- Lowest part of a robot's white body skin; one covers the front half, one the back. Heights count from the cabinet frame it stands over.
- Body outline: a squarish oval (exponent about 2.7). Half width by half depth: 270 by 247 at -20 mm, 263 by 237 at 87, about 253 by 232 at 134. The skin above goes on from there and starts at 134.6.
- It passes through a round 600 mm hole in a worktop whose upper face is at 40 mm.
- A backing strip stands 3.2 mm inside the outline, from 124 mm up.
- Brackets inside take M3 countersunk screws at height 50: two in front at ±18 mm from the middle, one on each flank 18 mm from the seam. Rubber washers lie between.
- Splashed and wiped daily. It must come off alone once the robot is out of the worktop.
- 120 a year.

At 120 a year a half-metre shell doesn't pay for an injection tool, so it is vacuum-formed from ABS, trimmed and drilled. ABS forms easily and stands wiping.

Front and back have almost the same outline at this height, so one shape from one tool serves both, turned half round. The sides lean in 3 degrees from the seam, which lets the shell leave its tool.

The wall is 3 mm: stiff enough between four screws, and 0.2 mm clear of the backing strip that keeps its upper edge in line. It runs from 2 mm above the frame to 133.4 mm, so 1.2 mm stays open to the skin above, and 0.6 mm to the other half.

The screws sit at 50 mm, 10 mm above the worktop, where a driver reaches them. Their countersinks are 6.8 mm wide, with a straight mouth 0.14 mm deep above the cone, which puts the heads just below the surface.

The part in FreeCAD (millimetres):

```python
"""Skirt."""

import math
import FreeCAD as App
import Part
from FreeCAD import Vector

BRACKET_SCREWS = 18
SKIRT_SCREW = 50
SKIRT_SCREWS = [SKIRT_SCREW]
TORSO_ROWS = [(-20, 270, 247, 247, 2.7), (87, 263, 237, 237, 2.7), (260, 217, 214, 216, 2.85), (450, 156, 141, 160, 3.2), (562, 133, 118, 128, 3.1), (670, 115, 98, 98, 3.1)]
SHELL, SEAM, SHELL_DRAFT = 3, 0.6, 3  # front and back part at the sides, so that each can be drawn over a tool
SKIRT_BOTTOM = 2
SKIRT_TOP = 134
SIDE = Vector(0, 1, 0)


def quarters(high, wide, n):
    """The twelve control points of a section: four arcs of fullness n, where 2 is a circle and 6 nearly a square."""
    handle = (8 * 2 ** (-1 / n) - 4) / 3
    spokes = [high, wide, -high, -wide, high]
    return [p for u, v in zip(spokes, spokes[1:]) for p in (u, u + v * handle, v + u * handle)]


def bezier_face(rows):
    surface = Part.BezierSurface()
    surface.increase(3, 3)
    for i, row in enumerate(rows, 1):
        for j, point in enumerate(row, 1):
            surface.setPole(i, j, point)
    return surface.toShape()


def bezier_edge(points):
    curve = Part.BezierCurve()
    curve.setPoles(points)
    return curve.toShape()


def skinned(spans):
    """A solid through spans of four control sections each, closed flat at both ends."""
    arcs = [[(3 * q + i) % 12 for i in range(4)] for q in range(4)]
    sides = [bezier_face([[ring[i] for i in arc] for ring in span]) for span in spans for arc in arcs]
    ends = [Part.Face(Part.Wire([bezier_edge([ring[i] for i in arc]) for arc in arcs])) for ring in (spans[0][0], spans[-1][-1])]
    return Part.Solid(Part.Shell(sides + ends))


CLEARANCE = {2: 2.4, 2.5: 2.9, 3: 3.4, 4: 4.5, 5: 5.5, 6: 6.6, 8: 9, 10: 11}


def sink_for(d, under=0.0):
    return round(2.24 * d + 2 * under + 0.05, 1)


def drill(bores, d, depth, sink, lip):
    """The solids to subtract from a piece for its countersunk holes, each given by its mouth and the way in. A countersink's cone begins lip under the mouth."""
    tools = []
    for at, way in bores:
        cone_end = (sink - d) / 2
        mouth = Part.makeCylinder(sink / 2 - lip, 1 + lip, at - way, way)
        cone = Part.makeCone(sink / 2 - lip, d / 2, cone_end - lip, at + way * lip, way)
        shank = Part.makeCylinder(d / 2, depth - cone_end, at + way * cone_end, way)
        tools.append(mouth.multiFuse([cone, shank]))
    return tools


ACROSS = Vector(1, 0, 0)


def smooth(rings, places):
    """Spans on a smooth curve through the rings, which lie at those places along it."""
    rates = []
    for k in range(len(rings)):
        a, b = max(k - 1, 0), min(k + 1, len(rings) - 1)
        rates.append([(q - p) * (1 / (places[b] - places[a])) for p, q in zip(rings[a], rings[b])])
    return [[a, [p + v * ((t - s) / 3) for p, v in zip(a, u)], [p - v * ((t - s) / 3) for p, v in zip(b, w)], b] for a, b, u, w, s, t in zip(rings, rings[1:], rates, rates[1:], places, places[1:])]


def torso_spans(grow=0.0):
    """The torso's surface, moved outward by grow. Both halves lean in from their seam, for draft."""
    rings = []
    for k, (z, wide, front, back, n) in enumerate(TORSO_ROWS):
        below, above = TORSO_ROWS[max(k - 1, 0)], TORSO_ROWS[min(k + 1, len(TORSO_ROWS) - 1)]
        wide, front, back = [v + grow * math.hypot(1, (above[i] - below[i]) / (above[0] - below[0])) for i, v in ((1, wide), (2, front), (3, back))]
        ring = [Vector(p.x, p.y * (back if p.y > 0 else front), z) for p in quarters(ACROSS * wide, SIDE, n)]
        for i in (1, 5, 7, 11):
            ring[i] = ring[i] - ACROSS * math.copysign(abs(ring[i].y) * math.tan(math.radians(SHELL_DRAFT)), ring[i].x)
        rings.append(ring)
    return smooth(rings, [row[0] for row in TORSO_ROWS])


def torso(grow=0.0):
    return skinned(torso_spans(grow))


def on_curve(controls, f):
    a, b, c, d = controls
    return a * ((1 - f) ** 3) + b * (3 * f * (1 - f) ** 2) + c * (3 * f * f * (1 - f)) + d * (f ** 3)


def torso_ring(z):
    span = next(s for s in torso_spans() if z <= s[3][0].z)
    return [on_curve(column, (z - span[0][0].z) / (span[3][0].z - span[0][0].z)) for column in zip(*span)]


def on_ring(ring, quarter):
    """The point so many quarters round a section."""
    return on_curve([ring[(3 * math.floor(quarter) + i) % 12] for i in range(4)], quarter % 1)


def torso_point(x, z):
    """The point of the torso at x and z, on the front."""
    ring = torso_ring(z)
    arc, low, high = [ring[i] for i in (0, 11, 10, 9)], 0.0, 1.0
    for _ in range(30):
        f = (low + high) / 2
        low, high = (f, high) if on_curve(arc, f).x > abs(x) else (low, f)
    return Vector(x, on_curve(arc, low).y, z)


def middle_holes(heights):
    bores = []
    for z in heights:
        for x in (-BRACKET_SCREWS, BRACKET_SCREWS):
            along = torso_point(x + 0.5, z) - torso_point(x - 0.5, z)
            up = torso_point(x, z + 0.5) - torso_point(x, z - 0.5)
            bores.append((torso_point(x, z), up.cross(along).normalize()))
    return bores


def flank_holes(heights):
    """Flush white screws beside both side seams"""
    bores = []
    for z in heights:
        ring = torso_ring(z)
        low, high = 3.5, 4.0
        for _ in range(30):
            quarter = (low + high) / 2
            low, high = (quarter, high) if on_ring(ring, quarter).y < -BRACKET_SCREWS else (low, quarter)
        at = on_ring(ring, quarter)
        beside = quarter - 0.01
        along = on_ring(ring, beside + 0.05) - on_ring(ring, beside - 0.05)
        up = on_ring(torso_ring(z + 1), beside) - on_ring(torso_ring(z - 1), beside)
        way = up.cross(along).normalize()
        for hand in (1, -1):
            bores.append((Vector(hand * at.x, at.y, at.z), Vector(hand * way.x, way.y, way.z)))
    return bores


z0 = SKIRT_BOTTOM
z1 = SKIRT_TOP - SEAM
bores = middle_holes(SKIRT_SCREWS) + flank_holes(SKIRT_SCREWS)

outline = Part.makeBox(600, 400, z1 - z0, Vector(-300, -400 - SEAM / 2, z0))
half = torso().common(outline)
half = half.cut(torso(-SHELL))
for tool in drill(bores, CLEARANCE[3], SHELL + 1, sink_for(3, 0.15), lip=0.14):
    half = half.cut(tool)

result = half
Part.show(result)
```
